A wire feeder on a welding robot is live at welding potential, and the steel shelf under it is earthed. Four of these parts keep the two apart and carry the feeder's 7 kg while the arm swings and stops.

The feeder's flat floor stands 22 mm above the shelf. At each corner an M6 screw comes up through an 11 mm hole in the shelf and into the feeder. It is tightened to about 5 kN, and this part takes that force. The screw is as live as the feeder, so a separate insulating bush, 10.5 mm across in the hole and with a 20 mm flange under the shelf, keeps the screw and its washer off the steel. Metal dust from grinding settles on everything nearby, and the hall is warm but dry. We need 1,600 a year.

This is a spacer that has to insulate and also stay tight under a screw. A soft plastic would creep under 5 kN and let the screw loosen. Phenolic laminate insulates, stands warmth and creeps little. A plain round part turned from rod needs no tooling, and 1,600 a year don't call for a mould.

The length is the 22 mm between shelf and feeder, which is also the path that dust would have to bridge on the outside.

A diameter of 24 mm covers the 11 mm hole in the shelf with 6 mm to spare all round inside the chamfer. The bearing area there is about 320 mm², so 5 kN gives 16 MPa.

The 6.6 mm bore lets the M6 screw pass freely. Both ends are the same, so it can't be fitted the wrong way up.

CAD program (CadQuery, mm):

```python
"""Insulator."""

import cadquery as cq

result = (
    cq.Workplane("XY")
    .circle(24 / 2)
    .circle(6.6 / 2)
    .extrude(22)
    .faces("|Z")
    .edges()
    .chamfer(0.5)
)
```
